Stiffener for the foot of a machine column, four to a column, 240 a year.

The column is a 400 x 300 mm tube, welded upright on a foot plate of 530 x 500 x 24.5 mm. From the column's axis, with x along the 400 side:
- the stiffeners stand on the two 400 mm faces, at x = ±135 mm, and join face and plate;
- the plate reaches 100 mm beyond these faces;
- six M20 screws with 30 mm heads hold the plate, at x = -220, 0 and 220, y = ±205 mm, and need a socket from above;
- 16 mm dowels stand at (70, 215) and (-70, -215).

The bridge on top leans forward with up to 4 kN·m on each column, in the y direction. The foot plate must not flex between the column's wall and its screws. People walk past, so exposed edges must not cut.

The screws pull 55 mm outside the column's wall, so the foot plate wants to bend there. A triangular plate standing on edge between two screws stops that.

It is laser cut from 10 mm S235, 90 mm out and 350 mm up. The 90 mm leaves 10 mm of foot plate at the tip for the weld to run round. At 10 mm thick it keeps well clear of the screw heads and dowels, so a socket goes on freely.

Even if the stiffeners took the whole moment, the stress would be low. Their feet are centred 405 mm apart, so 4 kN·m gives 9.9 kN on one face, 4.9 kN on each piece, and 6.6 MPa over its 75 x 10 mm foot.

Both tips end in a 12 mm land instead of a sharp point, which would burn away in welding. The edges round both flat faces get a 0.4 mm chamfer for hands and paint. That chamfer misses the short edge across the thickness at the top tip, where land and slope meet at about 103° and could cut. The laser rounds it to 2 mm.

The inner corner is cut off by 15 x 15 mm, which leaves 75 mm of foot. A square corner would run into the bead between column and foot plate, which is about 8 mm high and wide, and hold the piece that far off the face or the plate. The cut clears the bead by 7 mm along each leg.

The model, in build123d:

```python
"""Foot gusset."""

import math
from build123d import *

RIB_T = 10
EDGE_BREAK = 0.4  # on cut edges that a hand meets, where the piece is too large to be tumbled
FOOT_GUSSET = (90, 350)
CORNER_CUT = 15  # clears the bead between column and foot plate
TIP_R = 2  # on the edge across the top tip, which the chamfer round the flat faces misses


def outline(points):
    """A face from corners (u, v) or (u, v, radius)."""
    flat = [p[:2] for p in points]
    area = sum(a[0] * b[1] - a[1] * b[0] for a, b in zip(flat, flat[1:] + flat[:1]))
    face = Face(Wire.make_polygon(flat if area > 0 else flat[::-1]))
    for u, v, radius in (p for p in points if len(p) == 3):
        face = face.fillet_2d(radius, [face.vertices().sort_by_distance((u, v, 0))[0]])
    return face


def prism(plane, points, depth, mode=Mode.ADD):
    extrude(plane * outline(points), amount=depth, dir=plane.z_dir, mode=mode)


def rims(piece, axis, ends=(0, -1)):
    """The edges of a piece's outermost faces along an axis."""
    levels = piece.faces().filter_by(axis).group_by(axis)
    return [edge for end in ends for face in levels[end] for edge in face.edges()]


def make_gusset(out, rise, land=12, t=RIB_T, broken=False):
    """Its legs lie along +X and Z; the corner between them, at the origin, is cut off."""
    nib = math.copysign(land, rise)
    with BuildPart() as gusset:
        prism(Plane.XZ.offset(-t / 2), [(CORNER_CUT, 0), (out, 0), (out, nib), (land, rise, TIP_R), (0, rise), (0, math.copysign(CORNER_CUT, rise))], t)
        if broken:
            chamfer(rims(gusset, Axis.Y), EDGE_BREAK)
    return gusset.part


result = make_gusset(*FOOT_GUSSET, broken=True)
```
